- This shaft carries the bell and propeller of an outrunner motor that turns anticlockwise, seen from above, at up to 9,800 rpm.
- Heights are from the motor's mounting face, upwards.
- Two ball bearings, 4 x 9 x 4 mm, lie at 0 to 4 and 19 to 23 mm. Their inner rings are 5.6 mm across outside; the shields begin at 5.9 mm.
- The bell has a 6.5 mm bore from 26 mm up to its top face at 30 mm, and must be fixed to the shaft.
- The propeller's hub rests on that top face. Its M6 x 1 thread is 10.5 mm deep, and drag must tighten it.
- Loads: 12 N pull upwards and 0.19 N m.
- Below the mounting face there is a hole 9 mm wide and 4 mm deep.
- End play must be adjustable.
- 2,000 a year.

Bearings and bell both need accurate, hard seats, so I turn the shaft from stainless steel 420, harden it and grind it.

The 4 mm journal runs through both bearings. Above it a 5.4 mm step rests on the upper inner ring and stays clear of the shield. Below, the shaft stands out 2.4 mm and has a groove 3.2 mm across for a clip. A shim between clip and bearing sets the end play, and the pair carries the upward pull.

The bell presses on a 6.525 mm seat against an 8 mm collar. The seat stops 0.5 mm below the bell's top face, so the hub clamps the bell and not the shaft.

The thread is right-hand, which drag tightens on an anticlockwise rotor. A 4.6 mm relief lets the thread run out inside the hub. It is the thinnest part that carries the torque: 190 N mm / 19.1 mm³ = 10 MPa.

The model, in OpenSCAD:

```openscad
// Shaft RH.

$fn = 96;

TUBE_TOP = 23;
CAP_CEILING = 26;
BOSS_Z = 30;
SEAT_D = 6.5;
SEAT_PRESS = 0.025;
COLLAR_D = 8;
COLLAR_Z = 24.5;
STEP_D = 5.4;
JOURNAL_D = 4;
SHIM_T = 0.5;  // the shim is picked from 0.3 to 0.7 to set the end play
CLIP_GROOVE_D = 3.2;
CLIP_T = 0.6;
SHAFT_END = -2.4;
THREAD_D = 6;
THREAD_TOP = 38.5;
RELIEF_D = 4.6;
RELIEF_W = 2;
SEAT_TOP = BOSS_Z - 0.5;

LEAD_IN = 0.3;

journal = JOURNAL_D / 2;
seat = (SEAT_D + SEAT_PRESS) / 2;
groove_top = -SHIM_T + 0.05;

// Radius and height, to be revolved about Z.
module half_section() {
    polygon([
        [0, SHAFT_END],
        [journal - LEAD_IN, SHAFT_END],
        [journal, SHAFT_END + LEAD_IN],
        [journal, -SHIM_T - CLIP_T],
        [CLIP_GROOVE_D / 2, -SHIM_T - CLIP_T],
        [CLIP_GROOVE_D / 2, groove_top],
        [journal, groove_top],
        [journal, TUBE_TOP],
        [STEP_D / 2, TUBE_TOP],
        [STEP_D / 2, COLLAR_Z],
        [COLLAR_D / 2, COLLAR_Z],
        [COLLAR_D / 2, CAP_CEILING],
        [seat, CAP_CEILING],
        [seat, SEAT_TOP - LEAD_IN],
        [seat - LEAD_IN, SEAT_TOP],
        [RELIEF_D / 2, SEAT_TOP],
        [RELIEF_D / 2, SEAT_TOP + RELIEF_W],
        [THREAD_D / 2, SEAT_TOP + RELIEF_W],
        [THREAD_D / 2, THREAD_TOP - 0.7],
        [THREAD_D / 2 - 0.7, THREAD_TOP],
        [0, THREAD_TOP]
    ]);
}

module shaft() {
    rotate_extrude() half_section();
}

shaft();
```
